Coolant must not get in under the power socket on top of a servo motor, even when the motor is briefly under water. The socket's square flange, 41.3 mm wide, is pulled down metal to metal by four M3 screws spaced 31.8 mm apart. In the face below it is a round pocket, 39.5 across and 1.6 deep, with a 34 mm hole through its floor; the socket's 31.8 mm body passes down the middle. This part seals that joint. It meets oil and warm metal, and 6,000 are used a year.

The metal faces stop the flange, so the pocket fixes the squeeze and the screws can't crush the seal. A ring cut from 2 mm sheet is pressed to 1.6, a fifth, which is enough for a flat rubber joint. NBR withstands the oil in coolant.

The ring is 34 mm inside, level with the hole, so all of its 2.25 mm width rests on the pocket's floor. Outside it is 38.5, which drops into the pocket with half a millimetre to spare all round.

Rubber changes shape but not volume, so it needs somewhere to go. The ring holds about 510 mm³, and the space between socket body and pocket wall about 690. With plain round edges and one thickness, it is stamped out with a steel-rule die, which costs little to make.

The part in OpenSCAD (millimetres):

```openscad
// Power gasket.

$fn = 96;

GASKET_T = 2;
POWER_GASKET = [34, 38.5];

eps = 0.01;

module ring(inner, outer, height) {
    difference() {
        cylinder(d = outer, h = height);
        translate([0, 0, -eps])
            cylinder(d = inner, h = height + 2 * eps);
    }
}

ring(POWER_GASKET[0], POWER_GASKET[1], GASKET_T);
```
